Job: the fixed pivot on which a robot's counterbalance cylinder swings. It stands out from one side of an iron boss on the column.

Measure from the boss's machined face. The boss is 138 mm across there, with a 66 mm bore 50 mm deep and six M12 threads on a 102 mm circle. A roller bearing, 40 mm bore and 38 mm wide, has its middle 55 mm out. Its inner ring must be clamped endways, from outside by a 52 mm disc with four M6 screws on a 22 mm circle. The cylinder's eye round the bearing begins 37 mm out and swings past everything nearer the boss. Behind the eye, from 68 mm off the pin's axis, the cylinder's foot is 100 mm across and reaches to 5 mm from the boss's face.

The pull is square to the pin and stays between 22 and 53 kN; it varies as the arm moves, every 6 s for ten years. Fatigue matters more than strength. Quantity: 500 a year.

This is a cantilever under a pull that never rests, so its steps decide its life. It is turned from 42CrMo4 bar, hardened and tempered, and the journal is ground to 39.98 mm for the bearing.

The highest nominal stress is at the bearing's shoulder: 53 kN × 19 mm / 6,283 mm³ = 160 MPa, swinging by at most ±47. Inboard, a 48 mm neck gives the ring its shoulder, 36 mm from the boss. It runs into the flange with a 16 mm radius, so stress stays lower there although the lever grows.

A 44 mm long spigot centres the pin in the boss. The flange is 126 mm across and 16 thick; with 12 mm screw heads it ends 28 mm out, 9 mm short of the swinging eye. Its rim, 63 mm from the axis, clears the cylinder's foot by 5 mm.

The journal stops 0.3 mm inside the bearing's outer face. The disc therefore presses on the inner ring, not on the pin.

The model, in CadQuery:

```python
"""Rear pin."""

import cadquery as cq

PITCH = {3: 0.5, 4: 0.7, 5: 0.8, 6: 1, 8: 1.25, 10: 1.5, 12: 1.75, 16: 2, 20: 2.5, 24: 3}
CLEAR = {3: 3.4, 4: 4.5, 5: 5.5, 6: 6.6, 8: 9, 10: 11, 12: 13.5, 16: 17.5, 20: 22, 24: 25}
PIVOT_Y = (-158, 190)
BALANCER_Y = 245
EYE_BEARING = (40, 68, 38, 37)
PIN_PLAY, PIN_NECK, CLAMP_GAP = 0.02, 48, 0.3  # the journal is ground to g6, and ends short of the inner ring's face by the gap, so that the disc's screws clamp the ring

PIVOT_BORE, PIVOT_SCREWS = 66, (102, 6)  # screws: pitch circle, count
PIN_FLANGE = (126, 16)
KEEPER_SCREWS = (22, 4, 45)  # pitch circle, count, start angle
PIN_FILLETS = (16, 0.6)  # at the flange and at the journal
PIN_SHOULDER = BALANCER_Y - PIVOT_Y[1] - EYE_BEARING[2] / 2
PIN_END = PIN_SHOULDER + EYE_BEARING[2] - CLAMP_GAP


def rear_pin_profile():
    """z is 0 on the face of the column's boss."""
    spigot, journal, (flange, thick), shoulder = (PIVOT_BORE - 0.03) / 2, (EYE_BEARING[0] - PIN_PLAY) / 2, PIN_FLANGE, PIN_SHOULDER
    neck, (r_flange, r_journal) = PIN_NECK / 2, PIN_FILLETS
    return (
        cq.Workplane("XZ")
        .moveTo(0, -44)
        .lineTo(spigot - 1, -44)
        .lineTo(spigot, -43)
        .lineTo(spigot, 0)
        .lineTo(flange / 2 - 1, 0)
        .lineTo(flange / 2, 1)
        .lineTo(flange / 2, thick - 1)
        .lineTo(flange / 2 - 1, thick)
        .lineTo(neck + r_flange, thick)
        .tangentArcPoint((neck, thick + r_flange), relative=False)
        .lineTo(neck, shoulder)
        .lineTo(journal + r_journal, shoulder)
        .tangentArcPoint((journal, shoulder + r_journal), relative=False)
        .lineTo(journal, PIN_END - 1)
        .lineTo(journal - 1, PIN_END)
        .lineTo(0, PIN_END)
        .close()
    )


def tapped(m, length):
    """A blind tapped hole down from the origin, drilled three pitches deeper than the thread."""
    d, depth = m - PITCH[m], length + 3 * PITCH[m]
    return (
        cq.Workplane("XZ")
        .polyline([(0, 0), (m / 2, 0), (m / 2, -length), (d / 2, -length), (d / 2, -depth), (0, -depth - 0.3 * d)])
        .close()
        .revolve(360, (0, 0, 0), (0, 1, 0))
        .val()
    )


pin = rear_pin_profile().revolve(360, (0, 0, 0), (0, 1, 0))

pin = (
    pin.copyWorkplane(cq.Workplane("XY", origin=(0, 0, PIN_FLANGE[1])))
    .polarArray(PIVOT_SCREWS[0] / 2, 0, 360, PIVOT_SCREWS[1])
    .hole(CLEAR[12])
)

keeper_hole = tapped(6, 15)
pin = (
    pin.copyWorkplane(cq.Workplane("XY", origin=(0, 0, PIN_END)))
    .polarArray(KEEPER_SCREWS[0] / 2, KEEPER_SCREWS[2], 360, KEEPER_SCREWS[1])
    .eachpoint(lambda loc: keeper_hole.moved(loc), combine="cut")
)

result = pin
```
